Design the round ear disc for the side of a toy robot's head. The head's shell is in a front and a rear half, and the ear is laid in before they close.

- Datum: the ear's axis, and distance x from the head's middle plane.
- The shell has a round opening of 23.5 mm in a wall 1.8 mm thick, whose skin is nearly a sphere of 27.5 mm radius.
- Behind the ear, lips with their faces at x = 20.85 support it from 8.8 mm below the axis downward and from 11.1 mm above it upward.
- A further lip, from 12.05 mm above the axis, has its inner face at x = 22.4. A flat web closes the space 13.15 mm above the axis.
- The face carries a pattern, so the ear must stay upright.
- A child may pinch it inward with 30 N, or pick at its edge.
- 400,000 a year, the same piece left and right.

The ear has to stay in, stay upright and take a pinch. I mould it in ABS as a hollow cup 23.2 mm across and 9.1 mm high, with walls of about 1.4 mm, because a solid disc would sink as it cools.

A flange of 25.6 mm by 1.1 mm lies behind the shell's wall, with about 1 mm of lap, so fingernails cannot lift the ear out. A round flange could turn, so it has a flat 9 mm wide at the top, 12.9 mm from the axis. Its corners meet the web above after a few degrees.

The pinch bends the cup between upper and lower lips, 20 mm apart: 30 × 20 / 4 = 150 N mm. Even the face alone, 1.8 mm thick and 17 mm wide, would see only about 16 MPa, and the rim stiffens it further. The face is stepped and slightly domed, with a pip in the middle and two curved grooves that leave about 1.3 mm beneath them.

CAD program (CadQuery, mm):

```python
"""Ear. Z points outward from the back of its flange, Y up."""

import math

import cadquery as cq

EAR_D = 23.2
EAR_H = 8.8
EAR_FLANGE = (25.6, 1.1)


def polar(radius, angle):
    """The point at this radius and angle in degrees."""
    a = math.radians(angle)
    return radius * math.cos(a), radius * math.sin(a)


r, (flange, thick) = EAR_D / 2, EAR_FLANGE
ear = (
    cq.Workplane("XZ")
    .polyline([
        (0, EAR_H - 1.8), (r - 3, EAR_H - 2.3), (r - 1.5, EAR_H - 4), (r - 1.4, 0),
        (flange / 2, 0), (flange / 2, thick), (r, thick), (r - 0.1, EAR_H - 3.6),
    ])
    .radiusArc((r - 2.4, EAR_H - 0.9), -4)
    .lineTo(r - 2.9, EAR_H - 0.9)
    .lineTo(r - 3.1, EAR_H - 0.5)
    .radiusArc((1.4, EAR_H + 0.2), -60)
    .lineTo(1.3, EAR_H - 0.1)
    .lineTo(0.8, EAR_H - 0.1)
    .lineTo(0.6, EAR_H + 0.3)
    .lineTo(0, EAR_H + 0.3)
    .close()
    .revolve(360, (0, 0, 0), (0, 1, 0))
)

# a flat under the helmet's upper web keeps it from turning
y0, y1 = r - 1, flange / 2 + 0.1
flat = (
    cq.Workplane("XY", origin=(0, (y0 + y1) / 2, 0))
    .rect(9, y1 - y0)
    .extrude(thick)
    .edges("|Z")
    .fillet(0.4)
)
ear = ear.union(flat)

# two curved grooves that end in ticks
groove = (
    cq.Workplane("XY", origin=(0, 0, EAR_H - 0.8))
    .moveTo(*polar(5.6 + 0.4, -50))
    .threePointArc((5.6 + 0.4, 0), polar(5.6 + 0.4, 50))
    .tangentArcPoint(polar(5.6 - 0.4, 50), relative=False)
    .threePointArc((5.6 - 0.4, 0), polar(5.6 - 0.4, -50))
    .tangentArcPoint(polar(5.6 + 0.4, -50), relative=False)
    .close()
    .extrude(2)
    .polarArray(6.5, -50, 100, 2)
    .rect(1.8, 0.7)
    .extrude(2)
)
for middle in (0, 180):
    ear = ear.cut(groove.rotate((0, 0, 0), (0, 0, 1), middle))

result = ear
```
